This case is the swinging arm of a cleaning robot's left drive wheel and houses its gears. Datum: the pivot axis at the motor's front face; x toward the wheel, y upward, z outboard.

- Motor: on the pivot, inboard, 27.7 mm across, with a 10 mm boss and two M2.5 threads 16 mm apart.
- The arm turns 21.5 degrees in a fixed 31.9 mm bore, which lies at z -13.5 to -10.3 below the pivot and at z -24 to -3 above it.
- Gears 34.4, 36.3 and 37.9 mm across at (19.3, 6.6), (41.7, 6.4) and (64, 0), between z 2.2 and 12.4. The first two run on 3 x 14 mm pins.
- The third sits on the 6 mm wheel axle. The wheel's middle is at z -12.5; its hollow, 56 mm across, is free to z -12.2.
- A 10 N spring hooks in at (-9, 34), z 11.5. A switch is worked at (-1, 36), z 0 to 2.
- Load: 40 N at the wheel, with 19 N sideways at its tread, 35 mm from the axle.
- A lid made to suit closes the outboard side and carries the arm's outer pivot.
- Grease inside, hair and water outside; 60,000 a year.

One piece must be gearbox, bearing housing and pivot, so I mould it in glass-filled nylon, which is stiff and can turn in the fixed bore without a bush of its own.

The tub has 1.6 mm walls drawn round the three gears and is 12.9 mm deep. A sleeve 16 mm long surrounds the motor and is the inner pivot. It tapers for draft, so its play in the bore grows from 0.2 mm at z -3 to 0.6 mm at its tip.

At the axle a nose 14 mm across reaches into the wheel's hollow to z -12. It holds two 6 x 10 x 6 mm bushes, centred at z -9 and -1.4. The one nearer the wheel takes 40 N x 11.1 / 7.6 = 58 N. The sideways push adds 19 N x 35 / 7.6 = 88 N, which makes 4 MPa on its bore.

Both gear pins stand in blind seats, so grease can't creep out past them. A 3 mm thick lever at the rim takes the spring, and a finger on it reaches back to z 0 for the switch. Everything draws along the pivot axis, so two mould halves are enough.

CAD program (CadQuery, mm):

```python
"""Left arm case."""

import math
import cadquery as cq

DRAFT = 0.6
SHUT_OFF = 3  # the lean of faces on which cavity and core meet
ROOT_R = 0.8  # inside corners of cases, ribs and bosses
PLAY = 0.2
SEAT_GRIP = 0.08
SEAT_L = 5.5
SMALL = dict(pilot=1.7, clear=2.5, boss=4.8)  # for 2.2 mm thread-forming screws
SHIFT = 0.3
WHEEL_STAGES = [(0.6, 12, 56), (0.8, 12, 44), (0.8, 12, 46)]  # 65.6 to 1
CASE_T, CASE_RIM, CASE_H, TIP_ROOM = 1.6, 12.9, 14.5, 0.7
PLANES = [(2.2, 4.7), (5.0, 8.0), (8.4, 12.4)]  # the wheels' faces, from the motor's front
LID_SEAT = 12.7  # under the heads of a gear lid's screws
PIN_L = 14
PIN_Z, PIN_CAP = (0, CASE_H - PIN_L), 0.8  # where the pins start, and the cap under each; the first pin ends inside the lid, the second runs through it
MOTOR_D = 27.7
MOTOR_BOSS = 10
MOTOR_SCREW = 8
ARM_L = 64
ARM_SCREWS = [(47.5, -16.5), (86.2, 8.9), (31, 27)]
SLEEVE_D = 31.6
SLEEVE_L = 16
ARM_HOOK, ARM_FINGER = (-9, 34), (-1, 36)
AXLE_Z = (-21.5, -12.2, 12.4)


def sin(angle):
    return math.sin(math.radians(angle))


def cos(angle):
    return math.cos(math.radians(angle))


def tan(angle):
    return math.tan(math.radians(angle))


def polar(r, angle, centre=(0, 0)):
    return centre[0] + r * cos(angle), centre[1] + r * sin(angle)


def bearing(a, b):
    return math.degrees(math.atan2(b[1] - a[1], b[0] - a[0]))


def wrap(circles, root, tip, grow=0, draft=0):
    """A body from root to tip, within a taut band round circles, each (centre, radius). It narrows by its draft."""
    circles = [(c, r + grow) for c, r in circles]
    outermost = [max(circles, key=lambda k: k[0][0] * cos(a) + k[0][1] * sin(a) + k[1]) for a in range(360)]
    ring = [c for c, before in zip(outermost, outermost[-1:] + outermost) if c != before]
    pairs = list(zip(ring, ring[1:] + ring[:1]))
    normals = [bearing(a, b) - math.degrees(math.acos((ra - rb) / math.dist(a, b))) for (a, ra), (b, rb) in pairs]
    band = cq.Workplane("XY", origin=(0, 0, root)).moveTo(*polar(ring[0][1], normals[-1], ring[0][0]))
    for ((a, ra), (b, rb)), n0, n1 in zip(pairs, normals[-1:] + normals, normals):
        band = band.threePointArc(polar(ra, n0 + (n1 - n0) % 360 / 2, a), polar(ra, n1, a)).lineTo(*polar(rb, n1, b))
    return band.close().extrude(tip - root, taper=draft)


def rod(d, start, end, at=(0, 0)):
    return cq.Workplane("XY", origin=(*at, start)).circle(d / 2).extrude(end - start)


def drafted_disc(d, root, tip, at=(0, 0), draft=DRAFT):
    """A disc drawn from its root to its tip, narrowing on the way."""
    h = abs(tip - root)
    cone = cq.Solid.makeCone(d / 2, d / 2 - h * tan(draft), h, cq.Vector(*at, root), cq.Vector(0, 0, tip - root))
    return cq.Workplane(obj=cone)


def post(d, tip, root, at=(0, 0)):
    """A round boss, d across at its tip."""
    return drafted_disc(d + 2 * abs(root - tip) * tan(DRAFT), root, tip, at)


def seat_for(d, bottom, mouth, at=(0, 0)):
    """A hole that grips what is pressed in, by 1 % at most; a deep one is relieved at its mouth."""
    straight = rod(d - min(SEAT_GRIP, d / 100), bottom, mouth, at)
    neck = bottom + math.copysign(SEAT_L, mouth - bottom)
    return straight.union(post(d + 0.3, neck, mouth, at)) if abs(mouth - bottom) > SEAT_L else straight


def tip_r(module, teeth, shift):
    return module * (teeth / 2 + 1 + shift)


def lay_out(stages, motor, output, lean):
    """The axes of a train from motor to output; lean is the way from the motor to the first gear of three."""
    spans = [m * (a + b) / 2 for m, a, b in stages]
    first = polar(spans[0], lean, motor)
    direct, near, far = math.dist(first, output), spans[-2], spans[-1]
    swing = math.degrees(math.acos((near ** 2 + direct ** 2 - far ** 2) / (2 * near * direct)))
    return [motor, first, polar(near, bearing(first, output) + swing, first), output]


def nearest(point, rooms):
    return min((centre for centre, _ in rooms), key=lambda centre: math.dist(centre, point))


axle, nose = (ARM_L, 0), AXLE_Z[1] + PLAY
centres = lay_out(WHEEL_STAGES, (0, 0), axle, 19)
rooms = [(centres[0], MOTOR_SCREW + 3)] + [(c, tip_r(m, z, -SHIFT) + TIP_ROOM) for (m, _, z), c in zip(WHEEL_STAGES, centres[1:])]

# a tub that carries the motor outside and the gears' pins inside
pocket = wrap(rooms, CASE_RIM, CASE_T, draft=1).faces("<Z").edges().fillet(ROOT_R)
case = wrap(rooms, 0, CASE_RIM, CASE_T + 0.1, draft=1).cut(pocket)

# the motor's screws stand square to its pinion's mesh
square = bearing(*centres[:2]) + 90
case = case.cut(rod(MOTOR_BOSS + 0.1, -1, CASE_T + 0.1))
for x in (MOTOR_SCREW, -MOTOR_SCREW):
    case = case.cut(rod(2.8, -1, CASE_T + 0.1, polar(x, square)))
    case = case.cut(rod(5.3, CASE_T, CASE_T + ROOT_R, polar(x, square)))  # flat seats for the screws' heads

pin_d = 3
for centre, (face, _), z in zip(centres[1:-1], PLANES, PIN_Z):
    case = case.union(post(pin_d + 2.3, face - PLAY, z - PIN_CAP if z else CASE_T - 0.5, centre))
    case = case.cut(seat_for(pin_d, z, face, centre))

# the motor's sleeve and the axle's nose
sleeve = drafted_disc(SLEEVE_D + 0.2, 1, -SLEEVE_L, draft=0.9).cut(rod(MOTOR_D - 4, 0, 1))
corner = 14.2 / 2
flare = (
    cq.Workplane("XZ", origin=(*axle, 0))
    .moveTo(corner - 0.3, 0.3)
    .lineTo(corner + ROOT_R, 0.3)
    .lineTo(corner + ROOT_R, 0)
    .threePointArc((corner + ROOT_R * (1 - cos(45)), -ROOT_R * (1 - sin(45))), (corner, -ROOT_R))
    .lineTo(corner - 0.3, -ROOT_R)
    .close()
    .revolve(360, (0, 0, 0), (0, 1, 0))
)
case = case.union(sleeve).union(post(14, nose, 0.5, axle)).union(post(5.3, -0.8, 0, centres[1])).union(flare)
case = case.cut(post(MOTOR_D + 0.2, 0, -SLEEVE_L - 1).faces(">Z").edges().fillet(ROOT_R))

# screw bosses; two stand outside the case's wall
inside = wrap(rooms, 0, CASE_RIM, 0.8)
for p in ARM_SCREWS[1:]:
    case = case.union(wrap([(p, 2.8), (nearest(p, rooms), 2.8)], 0, CASE_RIM, draft=1).cut(inside))
case = case.union(post(5, CASE_RIM, 1, ARM_SCREWS[0]))

# the lever for the spring, with a finger for the drop switch
lever_plan = [(ARM_HOOK, 3.8), (ARM_FINGER, 2.2), ((6, 14), 2), ((-7, 7), 2)]
lever = wrap(lever_plan, 0, CASE_RIM, draft=1).cut(inside)
case = case.union(lever.intersect(rod(90, CASE_RIM - 3, CASE_RIM)))

# the room under the spring's lever, outside the case
lever_shadow = wrap(lever_plan, 0, CASE_RIM - 3, 1.2, draft=SHUT_OFF).cut(inside)
lining = [drafted_disc(SLEEVE_D + 0.8, CASE_RIM, 0, draft=1), wrap(rooms, CASE_RIM, 0, CASE_T + 0.45, draft=1)]
for solid in lining:
    case = case.union(lever_shadow.intersect(solid))
case = case.union(post(3, 0, CASE_RIM - 2, ARM_FINGER))

case = case.cut(rod(3, 0, CASE_H, ARM_HOOK))
for p in ARM_SCREWS:
    case = case.cut(post(SMALL["pilot"] - 0.1, CASE_T, CASE_H, p)).cut(rod(6.8, LID_SEAT - 1.2, CASE_H, p))

# two bushes 6 x 10 x 6
case = (
    case.cut(seat_for(10, nose + 6, nose, axle))
    .cut(rod(8, nose, CASE_T, axle))
    .cut(seat_for(10, CASE_T - 6, CASE_T + 1, axle))
)

result = case
```
